We need 20,000 a year of the piece that joins a shelf tray to a rack post, half for left sides and half for right.

Datum: the outer face of the tray's side wall, at the height of its screw line. The tray is 39 mm high, with its underside 19.9 mm below the datum. Its wall has 5.5 mm slots from 7 to 72 and from 76 to 141 mm from the tray's end. Two M5 screws come through them, their tips 7.7 mm outside the wall, and each needs a full 5 mm nut.

The post's two holes are 15.55 mm outboard, 31.75 mm apart and centred on the datum, for M5, M6 or 10-32 screws. Behind the post's face only 8 mm outboard is free; in front, 24.5 mm. Height is limited to 43.65 mm before coating.

The piece's outer end must be settable from 102.5 mm inside the tray's end to 218 mm beyond it. There the post pushes up with 164 N, and each screw's friction holds 975 N. Indoors.

At full reach the moment at the tray's end is 164 × 218 = 36 N m, too much for two screws in friction alone. So the bracket is a channel with lips above and below the tray, 39.8 mm apart inside. The tray stands on the lower lip, and 0.8 mm stays free above for coating. The section modulus is about 1,130 mm³, giving 32 MPa.

It is 1.9 mm S235: web and nut take 6.9 mm of the screw's 7.7. At 282 mm long it overlaps the tray by 64 mm at full reach. Round holes every 33 mm would put only one screw there, so 20 mm slots lie between them and let two sit 42 mm apart.

The web turns outward as an ear 24.3 mm wide with 10 × 7.5 mm oblong holes. Notches part the lips from the ear, so that each bends freely. The shape is symmetric about the screw line and fits both sides, so one progressive die stamps all 20,000. It is then powder coated.

The part in FreeCAD (millimetres):

```python
"""Long bracket."""

import FreeCAD as App
import Part
from FreeCAD import Vector

PANEL_W, PANEL_H = 482.6, 43.6
RACK_HOLES_X, RACK_HOLES_Z = 465.1, 31.75
BRACKET_T = 1.9  # 14 gauge
BRACKET_R = 1.6  # inside radius
BRACKET_LIP = 10  # from the web's outer face
LONG_L, LONG_HOLES, LONG_SLOTS = 282, 8, 8
FIRST_HOLE, LIP_START = 15.5, 11.5  # from the ear's face
HOLE_PITCH = 33
WEB_SLOT_L = 20
BOLT_HOLE = 6.5  # width of the web's holes and slots
NOTCH_W, NOTCH_DEPTH = 5, 6.5  # relief between lip and ear
CORNER_R, EAR_R = 1, 2.5
EAR_HOLE_L, EAR_HOLE_W = 10, 7.5  # for M5, M6 or 10-32 rack screws
TRAY_W = 434
EAR_W = (PANEL_W - TRAY_W) / 2
EAR_HOLE_X = (RACK_HOLES_X - TRAY_W) / 2

X, Y, Z = Vector(1, 0, 0), Vector(0, 1, 0), Vector(0, 0, 1)


def hole_y(n):
    """Distance of a bracket's round hole from the ear's face; the slots lie half-way between."""
    return FIRST_HOLE + n * HOLE_PITCH


def edges_at(shape, direction, x=None, y=None, z=None):
    """Straight edges along a direction whose midpoints have the given coordinates."""
    return [
        edge for edge in shape.Edges
        if isinstance(edge.Curve, Part.Line)
        and abs(edge.tangentAt(edge.FirstParameter).dot(direction)) > 0.9999
        and all(value is None or abs(coordinate - value) < 1e-4
                for coordinate, value in zip(edge.CenterOfMass, (x, y, z)))
    ]


def prism(points, depth):
    """Closed polygon, extruded by a vector."""
    return Part.Face(Part.makePolygon(points + points[:1])).extrude(depth)


def slot(centre, along, length, width, depth):
    """Round-ended slot with its length along a unit vector, extruded by another vector."""
    side = along.cross(depth).normalize() * (width / 2)
    end = along * ((length - width) / 2)
    tip = along * (length / 2)
    a, b = centre + end + side, centre + end - side
    c, d = centre - end - side, centre - end + side
    wire = Part.Wire([
        Part.Arc(a, centre + tip, b).toShape(),
        Part.LineSegment(b, c).toShape(),
        Part.Arc(c, centre - tip, d).toShape(),
        Part.LineSegment(d, a).toShape(),
    ])
    return Part.Face(wire).extrude(depth)


length = LONG_L
holes = LONG_HOLES
slots = LONG_SLOTS

# web and lips
lip_x = BRACKET_T - BRACKET_LIP
outer_z = PANEL_H / 2
inner_z = outer_z - BRACKET_T
channel = prism([
    Vector(x, LIP_START, z) for x, z in [
        (lip_x, -outer_z), (BRACKET_T, -outer_z), (BRACKET_T, outer_z), (lip_x, outer_z),
        (lip_x, inner_z), (0, inner_z), (0, -inner_z), (lip_x, -inner_z),
    ]
], Y * (length - LIP_START))
channel = channel.makeFillet(BRACKET_R, edges_at(channel, Y, x=0))
channel = channel.makeFillet(BRACKET_R + BRACKET_T, edges_at(channel, Y, x=BRACKET_T))
channel = channel.makeFillet(CORNER_R, edges_at(channel, Z, x=lip_x))

# ear
ear = prism([
    Vector(x, y, -PANEL_H / 2) for x, y in [
        (0, 0), (EAR_W, 0), (EAR_W, BRACKET_T), (BRACKET_T, BRACKET_T),
        (BRACKET_T, LIP_START), (0, LIP_START),
    ]
], Z * PANEL_H)
ear = ear.makeFillet(BRACKET_R, edges_at(ear, Z, x=BRACKET_T, y=BRACKET_T))
ear = ear.makeFillet(BRACKET_R + BRACKET_T, edges_at(ear, Z, x=0, y=0))
ear = ear.makeFillet(EAR_R, edges_at(ear, Y, x=EAR_W))
ear_holes = [
    slot(Vector(EAR_HOLE_X, 0, z), X, EAR_HOLE_L, EAR_HOLE_W, Y * BRACKET_T)
    for z in (-RACK_HOLES_Z / 2, RACK_HOLES_Z / 2)
]

# relief notches, and the line of holes and slots
notches = [
    slot(Vector(0, LIP_START - NOTCH_W / 2, z), Z, 2 * NOTCH_DEPTH, NOTCH_W, X * BRACKET_T)
    for z in (-PANEL_H / 2, PANEL_H / 2)
]
web_holes = [
    Part.makeCylinder(BOLT_HOLE / 2, BRACKET_T, Vector(0, hole_y(n), 0), X)
    for n in range(holes)
]
web_slots = [
    slot(Vector(0, hole_y(n + 0.5), 0), Y, WEB_SLOT_L, BOLT_HOLE, X * BRACKET_T)
    for n in range(slots)
]

part = channel.fuse(ear).removeSplitter()
part = part.cut(ear_holes + notches + web_holes + web_slots).removeSplitter()

notch_y = LIP_START - NOTCH_W
result = part.makeFillet(
    CORNER_R,
    edges_at(part, X, y=notch_y, z=-PANEL_H / 2) + edges_at(part, X, y=notch_y, z=PANEL_H / 2),
)
Part.show(result)
```
